A pipette's piston slides through an O-ring, 3 x 1.5, and the ring must not shift when the piston reverses. Any shift is lost volume. Please design what holds it down.

The ring lies in a pocket 5.85 mm across. Take the ring's upper face, slightly pressed, as zero. The pocket ends at 0.8 with a step outward to a bore of 7.7 mm, which widens a little upward. At 7.4 a fixed bush closes the space. A coil spring, 7 mm outside and 6 inside, stands under that bush; with its lower end at 2.4 it gives 3.3 N, and that force should all reach the ring.

The 3.2 mm piston travels up to 16.1 mm through the middle and is put in from above, after your part. It must not be scratched. Sample vapour can get here, and the parts are greased. We build 100,000 pipettes a year, one in each.

All the spring's force should end on the rubber, so nothing else may touch first. A nose of 5.65 mm enters the pocket, 0.1 clear a side, and presses the ring over nearly its full width. The flange above it starts at 1.4, 0.6 clear of the step, which leaves room for the ring to settle.

The flange is 1 mm thick and 7.5 across, guided by the bore, and takes the spring at 2.4. Above it a slim stem fills the coils up to 6.8; it keeps the spring central and ends 0.6 short of the bush.

The hole is 3.4, which leaves 0.1 around the piston: too little for the ring to squeeze into. Its upper end is countersunk to lead the piston in.

POM slides on the polished steel without marking it. A two-plate mould gates it on a flat of the flange, so the nose that touches the rubber has no seam.

The part in build123d (millimetres):

```python
"""Seal support."""

from build123d import *

GATE_FLAT = 0.45
PISTON_D = 3.2
GLAND_Z = 72
GLAND_D = 5.85
CORD = 1.5
RUNNING = 0.1
SUPPORT_Z, SUPPORT_NOSE, SUPPORT_L, SUPPORT_R = GLAND_Z + CORD - 0.1, 1.4, 2.4, 3.75  # it lies on the O-ring, its flange 0.6 clear of the step at the pocket's end
BUSH_Z = SUPPORT_Z + SUPPORT_L + 5


def revolved(*profile):
    """A body of revolution about Z from its corners: (radius, z), or (radius, z, fillet)."""
    with BuildPart() as body:
        with BuildSketch(Plane.XZ) as outline:
            Polygon(*[corner[:2] for corner in profile], align=None)
            for r, z, size in (corner for corner in profile if len(corner) == 3):
                fillet(outline.vertices().sort_by_distance((r, z))[0], size)
        revolve(axis=Axis.Z)
    return body.part


hole, nose, top = PISTON_D / 2 + RUNNING, GLAND_D / 2 - RUNNING, BUSH_Z - SUPPORT_Z - 0.6
with BuildPart() as support:
    add(revolved((hole, 0), (nose, 0), (nose, SUPPORT_NOSE), (SUPPORT_R, SUPPORT_NOSE), (SUPPORT_R, SUPPORT_L), (nose, SUPPORT_L),
                 (nose - 0.06, top), (hole + 0.25, top), (hole + 0.07, top - 0.6)))
    split(bisect_by=Plane.YZ.offset(SUPPORT_R - GATE_FLAT), keep=Keep.BOTTOM)

result = support.part
```
